- Job: takes the motor's drive to the hollow input shaft of a robot's base reducer.
- Datum: the shaft's Ø96 flange face, z = 0, z upward.
- Shaft: Ø69.98 spigot, 24 mm tall, with six M5 threads on Ø84 in the flange, 11 mm deep.
- Pinion: module 2, 21 teeth, 20° pressure angle, 98 mm from the shaft's axis. Its teeth run from z = −3 to 21 and are thinned by 0.03 mm.
- Ratio wanted: 3.67:1, with flank play below 0.1 mm.
- Peak torque 37.6 N m, in both directions; up to 800 rpm.
- Room: a Ø176 chamber, and a bearing boss above at z = 24.
- Runs in grease.
- 300 a year.

The 98 mm centre distance at module 2 leaves 98 − 21 = 77 teeth, so the outside is Ø158. The face is 18 mm wide and lies wholly within the pinion's 24 mm.

Peak tooth force is 37.6 / 0.077 = 488 N. Bending is light, 488 / (18 × 2 × 0.43) = 32 MPa with a form factor of 0.43, but the flanks run in both directions for years. The gear is therefore turned and hobbed from 16MnCr5 and case-hardened. The Ø70 bore is ground afterwards, because it centres the gear on the spigot.

An 8 mm web takes the six screws. A Ø130 recess above it removes weight from a fast-turning part and sinks the 5 mm screw heads below the top face. It leaves 9.5 mm of rim under the tooth roots, about twice the tooth depth. The recess's inner corner is sloped off by 2 mm so that quenching starts no crack there. Thinning the teeth by 0.03 mm, like the pinion's, gives 0.06 mm of play.

CAD program (build123d, mm):

```python
"""J1 centre gear."""

import math
from typing import NamedTuple
from build123d import *

WORLD = Location()


def up(z):
    return Pos(0, 0, z)


def polar(r, angle):
    return r * math.cos(math.radians(angle)), r * math.sin(math.radians(angle))


def ring(d, count, first=0):
    return [polar(d / 2, first + 360 * k / count) for k in range(count)]


LEAD = 0.5
PITCH = {2: 0.4, 3: 0.5, 4: 0.7, 5: 0.8, 6: 1, 8: 1.25, 10: 1.5, 12: 1.75, 16: 1.5, 20: 1.5}
CLEARANCE = {2: 2.4, 3: 3.4, 4: 4.5, 5: 5.5, 6: 6.6, 8: 9, 10: 11, 12: 14}
COUNTERBORE = {3: 6.5, 4: 8, 5: 10, 6: 11, 8: 15, 10: 18, 12: 26}


class Bolts(NamedTuple):
    """A screwed joint: its face (Z toward the heads), the holes on it, thread, screw length, clamped thickness, and the pitch if it is fine."""
    face: Location
    spots: list
    m: int
    length: float
    grip: float = 0
    fine: float = 0

    @property
    def pitch(self):
        return self.fine or PITCH[self.m]

    @property
    def thread(self):
        return math.ceil(self.length - self.grip + 1.5 * self.pitch)

    def places(self, frame=WORLD, z=0):
        return [frame.inverse() * self.face * Pos(x, y, z) for x, y in self.spots]


MODULE = 2
WHEEL_Z = 77
BACKLASH = 0.03
WHEEL_FACE = 18
WHEEL_WEB = 8
WHEEL_BORE = 70
WHEEL_RECESS = 130
WHEEL_LOW = 243
WHEEL = up(WHEEL_LOW) * Rot(0, 0, 90 / WHEEL_Z)
WHEEL_BOLTS = Bolts(WHEEL, ring(84, 6), 5, 16, WHEEL_WEB)


def rod(d, z0, z1, at=WORLD):
    return at * Solid.make_cylinder(d / 2, z1 - z0, Plane.XY.offset(z0))


def prism(face, z0, z1, at=WORLD):
    return at * Solid.extrude(up(z0) * face, (0, 0, z1 - z0))


def cut(*solids):
    add(list(solids), mode=Mode.SUBTRACT)


def keep(solid):
    add(solid, mode=Mode.INTERSECT)


def drill(frame, *joints, sink=0):
    """Clearance holes, counterbored for sink above the heads' seat."""
    cut(*[rod(CLEARANCE[j.m], -1, j.grip + 1, p) for j in joints for p in j.places(frame)])
    if sink:
        cut(*[rod(COUNTERBORE[j.m], j.grip, j.grip + sink, p) for j in joints for p in j.places(frame)])


def stepped(steps, edge=LEAD, inside=False):
    """The (r, z) line of diameters (d, from, to) that follow each other, its sharp edges broken."""
    corners = [(d / 2, z) for d, *ends in steps for z in ends]
    way, line = (1 if inside else -1), []
    for k, (r, z) in enumerate(corners):
        other = k + (1 if k % 2 else -1)
        if not 0 <= other < len(corners) or (corners[other][0] - r) * way > edge + 0.01:
            broken = [(r, z - edge), (r + way * edge, z)] if k % 2 else [(r + way * edge, z), (r, z + edge)]
            line += broken
        else:
            line.append((r, z))
    return line


def eased(line, corner, way):
    """A line with one inside corner sloped off, so that the quench starts no crack there."""
    k = line.index(corner)
    return line[:k] + [(corner[0] + dr, corner[1] + dz) for dr, dz in way] + line[k + 1:]


def turned(outside, inside=None):
    with BuildPart() as blank:
        with BuildSketch(Plane.XZ):
            back = inside[::-1] if inside else [(0, outside[-1][1]), (0, outside[0][1])]
            Polygon(*outside, *back, align=None)
        revolve(axis=Axis.Z)
    return blank.part


def spur_outline(teeth, module=MODULE, backlash=BACKLASH):
    """Involute teeth of 20 degrees, one of them on the X axis."""
    pitch = module * teeth / 2
    base, tip, root = pitch * math.cos(math.radians(20)), pitch + module, pitch - 1.25 * module
    involute = lambda r: math.tan(math.acos(base / r)) - math.acos(base / r)
    half = lambda r: math.degrees((math.pi * module / 2 - backlash) / (2 * pitch) + involute(pitch) - involute(max(r, base)))
    start, edges = max(base, root), []
    radii = [start + (tip - start) * f for f in (0, 0.15, 0.4, 0.7, 1)]
    for k in range(teeth):
        a, step = 360 * k / teeth, 360 / teeth
        rising, falling = [polar(r, a - half(r)) for r in radii], [polar(r, a + half(r)) for r in radii[::-1]]
        edges += [Edge.make_spline([Vector(p) for p in rising]), Edge.make_three_point_arc(rising[-1], polar(tip, a), falling[0]), Edge.make_spline([Vector(p) for p in falling])]
        left, right = polar(root, a + half(root)), polar(root, a + step - half(root))
        edges.append(Edge.make_three_point_arc(left, polar(root, a + step / 2), right))
        if root < base:
            edges += [Edge.make_line(falling[-1], left), Edge.make_line(right, polar(start, a + step - half(root)))]
    return Face(Wire(edges))


WHEEL_D = MODULE * (WHEEL_Z + 2)


def wheel_lines(grind=0):
    inside = stepped([(WHEEL_BORE - 2 * grind, 0, WHEEL_WEB), (WHEEL_RECESS, WHEEL_WEB, WHEEL_FACE)], inside=True)
    return stepped([(WHEEL_D, 0, WHEEL_FACE)]), eased(inside, (WHEEL_RECESS / 2, WHEEL_WEB), [(-2, 0), (0, 2)])


with BuildPart() as gear:
    add(turned(*wheel_lines()))
    keep(prism(spur_outline(WHEEL_Z), -1, WHEEL_FACE + 1))
    drill(WHEEL, WHEEL_BOLTS)

result = gear.part
```
